- Function: stub axle at each end of the ground roller that carries a mowing head.
- Datum: z outward along the roller's axis from the head's middle, in mm.
- Roller: closed by a steel disc at z = 585 to 597 with a 30.4 bore, to which the stub is welded.
- Bearing: a flange bearing with a 25 bore. Its inner ring reaches from z = 606 to 640 and grips the shaft with its own set screws. The load acts at z = 626.
- Bracket: its inner face stands at z = 642 and must not be touched.
- Load: 6.8 kN across the axis, when a stone lifts one end of the roller.
- Motion: slow turning at ground speed, in soil and wet grass.
- Need: 120 a year.

Bright S355 bar of 30 mm fits the disc's bore as it comes and welds without preheating, so only the bearing's end is turned.

The stub starts at z = 567, 18 mm behind the disc, and keeps its 30 mm out to 604. The 7 mm that stand in front of the disc leave room for the weld bead. From there it is 25 mm for the bearing. The shoulder stops 2 mm short of the inner ring, as the set screws fix the ring and the roller's length after welding isn't exact. The end lies flush with the ring at 640, 2 mm from the bracket.

The step is the weakest place. 6.8 kN acts 22 mm away, which makes 150 N m and 98 MPa in 25 mm. At the disc's face it is 74 MPa in 30 mm.

All ends have 1 mm chamfers. The bearing seat is masked when the roller is powder-coated.

The part in CadQuery (millimetres):

```python
"""Roller stub. z is the distance from the head's middle."""

import cadquery as cq

LEAD_IN = 1
SHIM_T = 2  # the room between two weldments, which is shimmed as they come out
HEAD_Y = 640
ROLLER_Y = HEAD_Y - 55
ROLLER_BEARING = 25
ROLLER_BEARING_H = 36
BRACKET_Y = HEAD_Y + SHIM_T

start, shoulder = ROLLER_Y - 18, BRACKET_Y - ROLLER_BEARING_H - 2

result = (
    cq.Workplane("XY", origin=(0, 0, start))
    .circle(30 / 2)
    .extrude(shoulder - start)
    .faces(">Z")
    .workplane()
    .circle(ROLLER_BEARING / 2)
    .extrude(BRACKET_Y - 2 - shoulder)
    .faces("<Z or >Z")
    .edges()
    .chamfer(LEAD_IN)
)
```
